- It holds a hip drive's motor and rotor bearings over the gears, and leads the motor's heat into the gear housing below.
- Heights from its lower face, radii from the motor axis.
- Below: a fixed ring gear, 59.98 mm across, rises to 1.0 and must be pressed down and used as the centre. The gear housing's face lies at -0.2, so that the screws press the ring gear, and heat paste fills the gap. Planets sweep 53.3 mm across up to 1.2, and a carrier plate 43 mm across up to 3.9.
- Two rotor bearings, 6 x 13 x 5, from 5 to 15.
- Stator: 70 mm across, from 8.5 to 18.5; windings 66 mm across reach 5 mm past each end. A 2 mm dowel in the stator's edge, at radius 35.5 and 50 degrees, turns its leads to the board's holes. The rotor, 49.8 mm across, starts at 6.5 and is hollow, 37 mm, up to 19.5.
- Circuit board at 24.5. Board and gear housing are fixed at radius 39, at 50, 140, 220 and 310 degrees.
- Room: radius 44, less 5 mm bosses at (-20.4, ±35.2). From -35 to 25 degrees it is only 38, for the board's sockets and wires.
- Torque 2.1 N m. 1,600 a year.

Heat and true centres decide this piece. It is milled from 6061-T6, which conducts well. A casting would still need its stator, bearing and ring gear seats machined.

The stator is bonded into a 70.05 mm bore with a wall of about 1.5 mm. Above 19 mm the wall stops, and only four posts go on to carry the board. Lobes at the same four places take the screws from below.

The floor follows the moving parts closely: 1.1 mm thick over the planets and 1.5 over the carrier plate, with 0.8 mm left under the windings. A recess 60 mm across and 1 mm deep centres the housing on the ring gear and presses it down.

The bearings sit in a 23 mm boss that reaches up inside the hollow rotor. The boss ends 0.3 mm below the bearings' top, so a keeper screwed onto it clamps the bearings, even when both are slightly narrow.

The part in FreeCAD (millimetres):

```python
"""Motor housing. Its lower face lies at z = 17.5."""

import math
import FreeCAD as App
import Part
from FreeCAD import Vector

TAP_DRILL = {2: 1.6, 2.5: 2.05, 3: 2.5, 4: 3.3}
PITCH = {2: 0.4, 2.5: 0.45, 3: 0.5, 4: 0.7}
SPLIT_Z = 17.5
RING_OD = 60
RING_TOP = 18.5
STATOR_OD = 70
STACK_Z = 26
WINDING_OD = 66
STATOR_GLUE = 0.05
STATOR_KEY_HOLE = 2.1
STATOR_KEY_R = 35.5
CUP_R, CUP_TOP, CUP_BRIM, CUP_FLOOR, CUP_POST_D = 36.5, 42, 36.5, 20.2, 14  # above the stator only the four lobes go on
LOBE_R, LOBE_D, LOBE_BLEND, LOBE_ANGLES = 39, 6.4, 4.5, (50, 140, 220, 310)
PLANET_ROOM_D, PLANET_ROOM_TOP, PLATE_ROOM_D, PLATE_ROOM_TOP, STEP_D, STEP_TOP = 55, 19.1, 45, 21.7, 49, 23.2
BEARING_OD, BEARING_W, BEARING_Z, BEARING_LIP_D = 13, 5, 22.5, 11
BOSS_D, PAIR_NIP = 23, 0.3  # two bearings may be 0.24 under their width
KEEPER_SCREW_R = 8.8
BEARING_TOP = BEARING_Z + 2 * BEARING_W
BOSS_TOP = BEARING_TOP - PAIR_NIP


def polar(r, angle):
    return Vector(r * math.cos(math.radians(angle)), r * math.sin(math.radians(angle)), 0)


LOBES = [polar(LOBE_R, a) for a in LOBE_ANGLES]
KEEPER_SCREWS = [polar(KEEPER_SCREW_R, 120 * k) for k in range(3)]
STATOR_KEY = polar(STATOR_KEY_R, LOBE_ANGLES[0])


def tapped_hole(size, length, way):
    """A blind thread from z = 0 along way, with the tap drill's run-on and point."""
    r, core, end = size / 2, TAP_DRILL[size] / 2, length + 3 * PITCH[size]
    axis = Vector(0, 0, way)
    thread = Part.makeCylinder(r, length, Vector(0, 0, 0), axis)
    run_on = Part.makeCylinder(core, end - length, axis * length, axis)
    point = Part.makeCone(core, 0, core * math.tan(math.radians(20)), axis * end, axis)
    return thread.multiFuse([run_on, point])


def bore(d, z_from, z_to, lead=0):
    """A round seat that is open at z_from, with a lead-in there."""
    way = 1 if z_to > z_from else -1
    axis = Vector(0, 0, way)
    seat = Part.makeCylinder(d / 2, abs(z_to - z_from) - lead, Vector(0, 0, z_from + way * lead), axis)
    if lead:
        seat = seat.fuse(Part.makeCone(d / 2 + lead, d / 2, lead, Vector(0, 0, z_from), axis))
    return seat


def cup_outline():
    blend_r = CUP_R + LOBE_BLEND  # from the cup's axis to a blend's centre
    reach = LOBE_D / 2 + LOBE_BLEND  # from a lobe's centre to a blend's centre
    spread = math.degrees(math.acos((blend_r**2 + LOBE_R**2 - reach**2) / (2 * blend_r * LOBE_R)))

    def blend(angle, lobe):
        """The blend's ends on the cup and on the lobe, with its middle between them."""
        centre = polar(blend_r, angle)
        to_cup = centre * (-1 / blend_r)
        to_lobe = (lobe - centre) * (1 / reach)
        middle = to_cup + to_lobe
        middle.normalize()
        return [centre + v * LOBE_BLEND for v in (to_cup, middle, to_lobe)]

    edges = []
    next_angles = LOBE_ANGLES[1:] + (LOBE_ANGLES[0] + 360,)
    for a, next_a, lobe in zip(LOBE_ANGLES, next_angles, LOBES):
        cup_1, middle_1, lobe_1 = blend(a - spread, lobe)
        cup_2, middle_2, lobe_2 = blend(a + spread, lobe)
        edges += [
            Part.Arc(cup_1, middle_1, lobe_1).toShape(),
            Part.Arc(lobe_1, polar(LOBE_R + LOBE_D / 2, a), lobe_2).toShape(),
            Part.Arc(lobe_2, middle_2, cup_2).toShape(),
            Part.Arc(cup_2, polar(CUP_R, (a + next_a) / 2), polar(CUP_R, next_a - spread)).toShape(),
        ]
    return Part.Face(Part.Wire(edges))


LOBE_THREAD = 7
BOARD_THREAD = 5.2
KEEPER_THREAD = 4.8

housing = cup_outline().extrude(Vector(0, 0, CUP_TOP - SPLIT_Z)).translated(Vector(0, 0, SPLIT_Z))
housing = housing.cut(bore(STATOR_OD + STATOR_GLUE, CUP_TOP, STACK_Z, 0.3))

around_posts = Part.makeCylinder(LOBE_R + LOBE_D, CUP_TOP - CUP_BRIM, Vector(0, 0, CUP_BRIM))
for p in LOBES:
    around_posts = around_posts.cut(Part.makeCylinder(CUP_POST_D / 2, CUP_TOP - CUP_BRIM, p + Vector(0, 0, CUP_BRIM)))
housing = housing.cut(around_posts)

housing = housing.cut(bore(WINDING_OD + 2, STACK_Z, CUP_FLOOR))
housing = housing.fuse(bore(STEP_D, CUP_FLOOR, STEP_TOP)).removeSplitter()
housing = housing.fuse(bore(BOSS_D, STEP_TOP, BOSS_TOP)).removeSplitter()
for d, top in ((RING_OD, RING_TOP), (PLANET_ROOM_D, PLANET_ROOM_TOP), (PLATE_ROOM_D, PLATE_ROOM_TOP)):  # the ring gear is its pilot
    housing = housing.cut(bore(d, SPLIT_Z, top))
housing = housing.cut(bore(BEARING_OD, BOSS_TOP, BEARING_Z, 0.3))
housing = housing.cut(bore(BEARING_LIP_D, SPLIT_Z, CUP_TOP))
housing = housing.cut(Part.makeCylinder(STATOR_KEY_HOLE / 2, CUP_TOP - STACK_Z, STATOR_KEY + Vector(0, 0, STACK_Z)))
for places, z, size, length, way in ((LOBES, SPLIT_Z, 2.5, LOBE_THREAD, 1), (LOBES, CUP_TOP, 2, BOARD_THREAD, -1), (KEEPER_SCREWS, BOSS_TOP, 2, KEEPER_THREAD, -1)):
    for p in places:
        housing = housing.cut(tapped_hole(size, length, way).translated(p + Vector(0, 0, z)))

result = housing.removeSplitter()
Part.show(result)
```
